- Three motor leads cross an open gap between a lamp pod and the motor above it. They need a cover against grass, rain and fingers.
- Datum: the motor's axis at the underside of its base; x points outward along the arm.
- Motor base: flat to 48 mm diameter, then a cone rising 6.5 mm to 87 mm diameter. Eight windows pierce the cone between 60 and 83 mm diameter, with 3 mm ribs between them. The leads go up through the window that is centred on the x axis.
- Leads: 2.2 mm each, 3.5 mm apart in a row across the arm at x = 33. Their plug, 5.4 x 13 mm, ends at z = -5.
- Pod: its top lies at z = -4.5. It is fixed to the arm, while the motor moves a little on rubber mounts.
- Motor plate: its edge reaches x = 26, from z = -4 to 0.
- Nothing may stand out beyond the motor's 87 mm.
- No load but propeller wash and vibration. 240 a year.

This is a light shroud with a conical top face and tapering sides. Printed nylon gives that shape without a tool, and at a few grams it adds nothing that matters to the arm's end.

The top is cut to the motor base's cone, so it lies flat against it. Much of it lies under the leads' window, where glue finds no hold. The back wall still bonds on about 2 x 16 mm inside the window and the nose on about 2 x 30 mm of the rim, 92 mm² without the ribs. At a cautious 1 MPa that holds 92 N, far more than a few grams ask for. The cone doesn't stop the cowl from turning or sliding, so hold its nose flush with the rim and its back square to the arm while the glue sets. The foot stops at z = -3.5, 1 mm above the pod. The motor can then move on its rubber without knocking or passing vibration into the pod. The back stands at x = 27, 1 mm clear of the motor plate.

An opening of 10 x 16 mm runs straight through. It is larger than the plug, so the leads aren't pinched. The back wall is 2 mm thick; the front wall grows from 2 mm at the foot to over 4 mm at the top. The sides widen from 24 mm at the foot to about 33 mm at the top, and the nose is trimmed to the motor's 87 mm circle. Two small slots, 1.6 mm wide, pierce the front wall.

CAD program (CadQuery, mm):

```python
"""Lead cowl. Covers the phase leads between pod and motor; the origin is the motor's."""

import cadquery as cq

GROMMET_T = 4.5
EAR_Z = 17.5
EAR_T = 4
MOUNT_Z, MOUNT_T = EAR_Z + EAR_T + GROMMET_T, 4
POD_TOP = 25.5
MOTOR_Z = MOUNT_Z + MOUNT_T
MOTOR_D = 87
FOOT_D = 48
CONE_H = 6.5

foot, back = POD_TOP + 1 - MOTOR_Z, 27


def outline(nose, half):
    return (
        cq.Sketch()
        .polygon([(back, half), (nose, half), (nose, -half), (back, -half), (back, half)])
        .vertices("<X")
        .fillet(1)
        .reset()
        .vertices(">X")
        .fillet(7)
        .reset()
    )


trunk = (
    cq.Workplane("XY")
    .placeSketch(
        outline(41, 12).moved(cq.Location(cq.Vector(0, 0, foot))),
        outline(45, 17).moved(cq.Location(cq.Vector(0, 0, CONE_H))),
    )
    .loft()
)

motor = cq.Workplane("XY").circle(MOTOR_D / 2).extrude(2 * CONE_H, both=True)
channel = cq.Workplane("XY", origin=(back + 7, 0, 0)).box(10, 16, 4 * CONE_H)
slots = (
    cq.Workplane("XY", origin=(0, 0, 1.5))
    .pushPoints([(back + 15, 6), (back + 15, -6)])
    .box(10, 1.6, 3)
)
cone = (
    cq.Workplane("XZ")
    .polyline([(0, 0), (FOOT_D / 2, 0), (MOTOR_D / 2, CONE_H), (0, CONE_H)])
    .close()
    .revolve(360, (0, 0, 0), (0, 1, 0))
)

result = trunk.intersect(motor).cut(channel).cut(slots).cut(cone)
```
